Below a camera head's motor mount hangs a bare 37 mm gear motor, which reaches 63 mm beneath the mount's underside and has its encoder, 30 mm across and 7 mm long, at the lower end. It needs a cover that keeps fingers and dust out and lets two 2.5 mm leads leave near the encoder, 50° apart, through grommets for 5 mm holes in a 4 mm wall. The mount offers a round skirt on the motor's axis, 42.95 mm across and 10 mm long, with two M3 threads opposite each other, 6 mm below the underside. A neighbouring flange has a 48 mm round notch for the cover, and 100 mm are free below the mount with the camera's lift right down, more as it rises. One of the two threads faces out of the notch's open side, and the leads leave 45° and 95° clockwise from it, seen from above, clear of the flange. The other thread faces the pan housing, whose wall is 38.5 mm from the motor's axis. It must come off for service, and the mount itself unbolts sideways with its motor, by two M4 screws; 60 a year.

The notch allows 48 mm, so I make the can 46 mm across and keep 1 mm clear all round. At 60 a year it is turned from 6061 bar and bored from one end. That leaves a closed 2 mm bottom with no joint, and a deep-drawn cup would need its own tools.

The open end is bored to 43 mm and slips over the skirt, which centres it. Two M3 screws go through the 1.5 mm wall there. The step inside lies 0.5 mm beyond the skirt's end, so the rim closes against the mount and not the step. To bare the motor the can must slide down 63 mm, which with its own 69 mm asks 132 mm. A raised lift gives that room, but the inner screw is out of reach: the pan housing stands 15.5 mm from the can, and a 2 mm hexagon key has a short arm of 16 mm, of which only 1 mm enters the screw's head. For service the mount therefore comes off first, with motor and can, and the can is drawn off on the bench.

Below the skirt the bore is 38 mm, 0.5 mm off the motor, and the wall becomes 4 mm, which the grommets need. At 69 mm long, the can leaves 4 mm under the encoder. Both lead holes are 7 mm above the bottom, level with the encoder's end. Black anodising keeps reflections down near the lens.

The model, in FreeCAD:

```python
"""Pan motor can, upright: its closed bottom is at z = 0, and its rim at z = 69 meets the mount's underside. +x points out of the flange's notch."""

from math import cos, radians, sin

import FreeCAD as App
import Part
from FreeCAD import Vector

CLEAR = {3: 3.4}
EDGE = 0.3
BOTTOM_EDGE = 0.8
CAN_D, CAN_BORE, SKIRT_D, SKIRT_H, CAN_SCREW_DROP, CAN_SCREWS, CAN_LEAD_Z = 46, 38, 43, 10, 6, (0, 180), 7
CAN_L = 69
CAN_LEADS = (-45, -95)
FLOOR = 2


def polar(r, angle, z=0):
    return Vector(r * cos(radians(angle)), r * sin(radians(angle)), z)


def drilled(d, depth, z, angles):
    """Radial drills through the wall, from 1 mm outside the can to 0.5 mm past the given depth."""
    return [Part.makeCylinder(d / 2, depth + 1.5, polar(CAN_D / 2 + 1, angle, z), polar(-1, angle))
            for angle in angles]


def turned(points):
    """Revolves a closed profile of corners (r, z) around z."""
    corners = [Vector(r, 0, z) for r, z in points]
    profile = Part.Face(Part.makePolygon(corners + corners[:1]))
    return profile.revolve(Vector(0, 0, 0), Vector(0, 0, 1), 360)


def motor_can():
    """It slips over the mount's skirt."""
    r, bore, skirt = CAN_D / 2, CAN_BORE / 2, SKIRT_D / 2
    shoulder = CAN_L - SKIRT_H - 0.5
    can = turned([
        # outside, upwards
        (0, 0),
        (r - BOTTOM_EDGE, 0),
        (r, BOTTOM_EDGE),
        (r, CAN_L - EDGE),
        (r - EDGE, CAN_L),
        # inside, downwards
        (skirt + EDGE, CAN_L),
        (skirt, CAN_L - EDGE),
        (skirt, shoulder),
        (bore + EDGE, shoulder),
        (bore, shoulder - EDGE),
        (bore, FLOOR),
        (0, FLOOR),
    ])
    lead = drilled(5, (CAN_D - CAN_BORE) / 2, CAN_LEAD_Z, CAN_LEADS)
    mount = drilled(CLEAR[3], (CAN_D - SKIRT_D) / 2, CAN_L - CAN_SCREW_DROP, CAN_SCREWS)
    for hole in lead + mount:
        can = can.cut(hole)
    return can


result = motor_can()
Part.show(result)
```
